Four legs hold the upper plate of a bench instrument above its base.
- The plates stand 181 mm apart, face to face.
- The base is 12.7 mm thick and is fixed with a countersunk M5 x 30 from below. The upper plate is 18 mm thick and is fixed with a countersunk M5 x 35 from above. Both screws lie on the leg's axis.
- The worst leg carries 220 N, when somebody leans on one corner of the instrument.
- Saline runs down the legs now and then.
- 240 are needed a year.

Load hardly matters here: 220 N on the 235 mm² of end face is 0.9 MPa. What counts is a square seat, a thread at each end and no rust.

Nylon rod of 19 mm gives all three. It keeps its stock diameter, so the lathe only faces it to 181 mm, breaks the edges by 0.5 mm and taps both ends. The screws enter by 17.3 and 17 mm. Threads 19 mm deep take either one without bottoming, and both ends are alike, so a leg cannot go in upside down.

Nylon takes up some water and grows a little, but all four legs do so together and the plates stay parallel.

The model, in CadQuery:

```python
"""Leg."""

import math
import cadquery as cq

PIPE, PIPE_SMALL, UNF = 13.157, 9.73, 6.35  # G1/4, G1/8, 1/4-28 UNF
PITCH = {2: 0.4, 3: 0.5, 4: 0.7, 5: 0.8, 8: 1.25, 10: 1.5, UNF: 0.907, PIPE_SMALL: 0.907, PIPE: 1.337}
CORE = {2: 1.6, 3: 2.5, 4: 3.3, 5: 4.2, 8: 6.8, 10: 8.5, UNF: 5.5, PIPE_SMALL: 8.8, PIPE: 11.8}
DRILL_POINT = 118
ROD_D = 19
LEG_L = 181
ROD_THREAD = 19


def point_length(d):
    return d / 2 / math.tan(math.radians(DRILL_POINT / 2))


def drill_depth(d, depth):
    return depth + 3 * PITCH[d]


def tapped(d, depth):
    """A blind tapped hole, drilled three pitches deeper than its thread."""
    r, floor = CORE[d] / 2, drill_depth(d, depth)
    return (
        cq.Workplane("XZ")
        .polyline([(0, 0), (d / 2, 0), (d / 2, -depth), (r, -depth), (r, -floor), (0, -floor - point_length(2 * r))])
        .close()
        .revolve(360, (0, 0, 0), (0, 1, 0))
    )


length = LEG_L

rod = (
    cq.Workplane("XY")
    .circle(ROD_D / 2)
    .extrude(length)
    .faces("<Z or >Z")
    .edges()
    .chamfer(0.5)
    .cut(tapped(5, ROD_THREAD).translate((0, 0, length)))
    .cut(tapped(5, ROD_THREAD).rotate((0, 0, 0), (1, 0, 0), 180))
)

result = rod
```
